Design the fixed half of a hinge that joins a shoulder drive pod to its tether. The datum is the pod's inner face (Z = 0), under the hinge axis.

- Hinge axis at Z = 13, parallel to the face. The pod's plastic edge comes within 7.3 mm of it and is rounded by 3 mm where it meets the face, and the part has to reach round that edge.
- Fixing: two M4 screws from the inner side, 17.5 mm inboard of the axis and 13 mm apart, into metal seats flush with the face.
- Moving half: a barrel 11 mm in diameter, 24 mm long over its bushes, on a 4.96 mm pin with 38.2 mm between head and clip. Its plate runs out along the pull, flush with the barrel's underside, and widens from 22 to 38 mm at 9.5 mm from the axis, with 3.5 mm radii in the corners.
- The tether pulls with up to 250 N, anywhere from 24° below the face's plane to 100° above it.
- The inner side faces the wearer.
- 300 a year, -20 to 50 °C, sweat.

The pull sits off to one side of its screws, so the foot bends, and it has to be thin because it lies toward the wearer. That calls for a strong alloy: 7075, milled and anodised.

In side view the part is an L. A foot 3 mm thick lies on the pod's face, and an 11 mm thick upright rises past the plastic edge with 1.8 mm of air. A 3.5 mm radius fills the inner corner.

The worst pull is at 24° below the plane. At the screw line it gives 250 × 20.4 = 5,100 N mm. Between the 4.3 mm holes 29.4 mm of the 38 mm width is left, less the rounding of the two lower edges, so the stress is about 117 MPa, well below 7075's yield.

The fork's slot is 24.3 mm wide, 0.3 mm more than barrel and bushes, which leaves cheeks of 6.85 mm. Its floor is 3 mm below the barrel. With the pull at 24° below the plane, the moving half's plate would pass a sharp outer edge of the floor with only 0.03 mm, less than milling can be trusted to hold. Where the plate widens, its corner radii would pass sharp outer edges of the cheeks with 0.09 mm, and touch them once the barrel has moved over by its 0.15 mm of play. So the slot's outer edges, along the floor and up both cheeks, have a 1 mm chamfer, which gives at least 0.4 mm. The piece is symmetrical, so it fits either pod.

The foot lies toward the wearer, where sharp edges could cut skin or clothes. So its edges on that side have a 1 mm radius, as have both side edges of the slope that leads up to the upright, and the two heel corners have 3 mm.

The model, in FreeCAD:

```python
"""Knuckle."""

import math

import FreeCAD as App
import Part
from FreeCAD import Vector

STRUT_Z = 13
KNUCKLE_SCREWS, KNUCKLE_FOOT, KNUCKLE_HEEL = [(-17.5, -6.5), (-17.5, 6.5)], 3, -24
BARREL_R = 5.5
FORK_HALF = 12.15
PIN_D = 5
LINK_W = 38
SLOT_CHAMFER, EDGE_R, HEEL_R = 1, 1, 3
CORNER_R = 3.5


def block(x, y, z):
    """A box between pairs of limits."""
    (x0, x1), (y0, y1), (z0, z1) = sorted(x), sorted(y), sorted(z)
    return Part.makeBox(x1 - x0, y1 - y0, z1 - z0, Vector(x0, y0, z0))


half = LINK_W / 2


def side_point(x, z):
    """A point of the side profile, on the face at -half."""
    return Vector(x, -half, z)


heel_bottom = side_point(KNUCKLE_HEEL, -KNUCKLE_FOOT)
slope_start = side_point(0, -KNUCKLE_FOOT)
slope_end = side_point(BARREL_R, 3)
barrel_front = side_point(BARREL_R, STRUT_Z)
barrel_top = side_point(0, STRUT_Z + BARREL_R)
barrel_back = side_point(-BARREL_R, STRUT_Z)
corner_top = side_point(-BARREL_R, CORNER_R)
corner_mid = side_point(-BARREL_R - CORNER_R * (1 - math.sqrt(0.5)), CORNER_R * (1 - math.sqrt(0.5)))
corner_end = side_point(-BARREL_R - CORNER_R, 0)
heel_top = side_point(KNUCKLE_HEEL, 0)

side = Part.Wire([
    Part.LineSegment(heel_bottom, slope_start).toShape(),
    Part.LineSegment(slope_start, slope_end).toShape(),
    Part.LineSegment(slope_end, barrel_front).toShape(),
    Part.Arc(barrel_front, barrel_top, barrel_back).toShape(),
    Part.LineSegment(barrel_back, corner_top).toShape(),
    Part.Arc(corner_top, corner_mid, corner_end).toShape(),
    Part.LineSegment(corner_end, heel_top).toShape(),
    Part.LineSegment(heel_top, heel_bottom).toShape(),
])


def mouth(x, inset):
    """The outline of the slot's chamfer at x."""
    low, wide = STRUT_Z - 8.5 - 2 * SLOT_CHAMFER + inset, FORK_HALF + 2 * SLOT_CHAMFER - inset
    high = 25 - inset
    return Part.makePolygon([
        Vector(x, -wide, low),
        Vector(x, -wide, high),
        Vector(x, wide, high),
        Vector(x, wide, low),
        Vector(x, -wide, low),
    ])


p = Part.Face(side).extrude(Vector(0, LINK_W, 0))
p = p.makeFillet(HEEL_R, [e for e in p.Edges
                          if e.CenterOfMass.x < KNUCKLE_HEEL + 0.01 and e.BoundBox.ZLength > 1])
# the edges toward the wearer: round the foot's underside and up both sides of the slope
p = p.makeFillet(EDGE_R, [e for e in p.Edges
                          if e.CenterOfMass.z < -2 or (e.CenterOfMass.x > 1 and e.CenterOfMass.z < 1)])
p = p.cut(block((-10, 10), (-FORK_HALF, FORK_HALF), (STRUT_Z - 8.5, 20)))
# chamfers the floor's and cheeks' outer edges, clear of the moving half's plate
start = BARREL_R + SLOT_CHAMFER  # begun outside the upright
depth = 3 * SLOT_CHAMFER
p = p.cut(Part.makeLoft([mouth(start, 0), mouth(start - depth, depth)], True, True))
p = p.cut(Part.makeCylinder(PIN_D / 2, LINK_W, Vector(0, -half, STRUT_Z), Vector(0, 1, 0)))
for x, y in KNUCKLE_SCREWS:
    p = p.cut(Part.makeCylinder(4.3 / 2, KNUCKLE_FOOT, Vector(x, y, -KNUCKLE_FOOT)))

result = p
Part.show(result)
```
